Inside a robotic mower, a screw driven by a small gearmotor raises the cutting unit along three upright 8 mm rods, and one part must tie the rods' tops together and carry the motor; 20,000 are needed a year, in a dry housing. With the screw's axis as datum, the rods, tapped M4, stand at (-26, 46), (-26, -46) and (22, 0) mm, the motor's 6 mm shaft points down on the axis, and its M3 holes lie at x = 9 and -9 with y = 9 and -24. A jammed nut can push the screw up against the part with 120 N, and when the mower is turned over the cutting unit, 1.6 kg, falls up to 56 mm against it, with bushings 15 mm across that run on the two rods at x = -26.

All the interfaces lie in one plane, so a flat plate does it: 1.9 mm galvanised steel, pierced and blanked in one stroke of a compound die. It needs no bend and no paint indoors.

The outline, 64 x 110 mm, wraps the three rods and the motor's screws and drops the corners that carry nothing. It has 4.3 mm holes for the rods, 3.2 for the motor and 6.6 for the shaft.

The 120 N push is shared between the single rod and the pair, which takes 120 x 22/48 = 55 N. Over the pair's span of 92 mm that bends the plate with 1.27 Nm. A strip 26 mm wide would see about 80 MPa, against a yield that is usually above 200.

The falling cutting unit strikes right beside two rods, so the blow goes into their screws and hardly bends the plate.

The model, in FreeCAD:

```python
"""Lift plate. The origin is on the blade spindle's axis, so the screw's axis, the brief's datum, stands at x = 58; z = 0 is the underside, which rests on the rods."""

import FreeCAD as App
import Part
from FreeCAD import Vector

RODS = [(32, 46), (32, -46), (80, 0)]
LEAD_X = 58
LIFT_PLATE_T = 1.9
LIFT_MOTOR_HOLES = [(x, y) for x in (9, -9) for y in (9, -24)]


def Bore(x, y, d, z0, z1):
    return Part.makeCylinder(d / 2, z1 - z0, Vector(x, y, z0))


LIFT_PLATE = [(88, -20), (88, 8), (36, 55), (24, 55), (24, -55), (52, -55)]
LIFT_PLATE_R = 6
LIFT_PLATE_HOLES = [*((x, y, 4.3) for x, y in RODS), (LEAD_X, 0, 6.6), *((LEAD_X + x, y, 3.2) for x, y in LIFT_MOTOR_HOLES)]

outline = Part.makePolygon([Vector(x, y, 0) for x, y in LIFT_PLATE + LIFT_PLATE[:1]])
plate = Part.Face(outline).extrude(Vector(0, 0, LIFT_PLATE_T))
plate = plate.makeFillet(LIFT_PLATE_R, [e for e in plate.Edges if e.BoundBox.ZLength > LIFT_PLATE_T / 2])
plate = plate.cut([Bore(x, y, d, -1, 4) for x, y, d in LIFT_PLATE_HOLES])

result = plate
Part.show(result)
```
